The rear of a mower's hood has upright side sheets and a top panel that lies 14 mm below their edges. A part is wanted that joins them and stiffens the free edge beside the lid.

- Datums: the side sheet's inner face, the panel's upper face, and the rear end of the sheet's straight edge, which is 480 mm long.
- The panel has M5 nuts beneath it, 14 mm from the sheet, at 25 and 95 mm. It ends at 118 mm.
- The sheet has 5.5 mm holes at 174 and 367 mm, 7 mm above the panel's level.
- The lid's edge is 31 mm from the sheet.
- A person may lean on the edge with 300 N.
- Left and right sides are mirrored; one part should serve both.
- Outdoors. 400 a year.

A plain flat bar fills this corner. At 14 mm high it ends level with the sheet's edge, and at 28 mm wide it leaves 3 mm to the lid. It is 472 mm long, nearly the whole straight edge.

Aluminium 6063-T6 keeps it light and is easy to tap. The worst place for a leaning hand is the front end, 105 mm beyond the last screw: 300 N × 105 mm on a 28 × 14 mm section, less the 5 mm thread through it, is 36 MPa.

Two 5.5 mm holes run down through the bar, on its centre line, for the screws into the panel's nuts. The M5 side threads are at mid-height and go right through the width. So the same bar takes its side screws from the left or the right, and one drawing serves both sides. The bar is sawn, drilled, tapped and powder-coated, with the threads masked.

The model, in FreeCAD:

```python
"""Rear rail. x runs forward from the rear end of the sheet's straight edge, and z up from the panel's upper face; y = 0 is the bar's centre line, 14 from the sheet's inner face."""

import FreeCAD as App
import Part
from FreeCAD import Vector

HOOD_RAIL_W = 28
HOOD_RAIL_H = 14
REAR_RAIL_U = (0, 472)
TAIL_SCREWS = (25, 95)
REAR_RAIL_SCREWS = (174, 367)
CLEAR = {3: 3.4, 4: 4.5, 5: 5.5, 6: 6.6, 8: 9, 10: 11, 12: 13, 16: 17}


def span(ends):
    return ends[1] - ends[0]


ends = REAR_RAIL_U
top_screws = TAIL_SCREWS
side_screws = REAR_RAIL_SCREWS

bar = Part.makeBox(span(ends), HOOD_RAIL_W, HOOD_RAIL_H, Vector(ends[0], -HOOD_RAIL_W / 2, 0))
holes = [
    Part.makeCylinder(CLEAR[5] / 2, HOOD_RAIL_H + 2, Vector(u, 0, -1))
    for u in top_screws
]
holes += [
    Part.makeCylinder(2.5, HOOD_RAIL_W + 2, Vector(u, -HOOD_RAIL_W / 2 - 1, HOOD_RAIL_H / 2), Vector(0, 1, 0))
    for u in side_screws
]

result = bar.cut(holes)
Part.show(result)
```
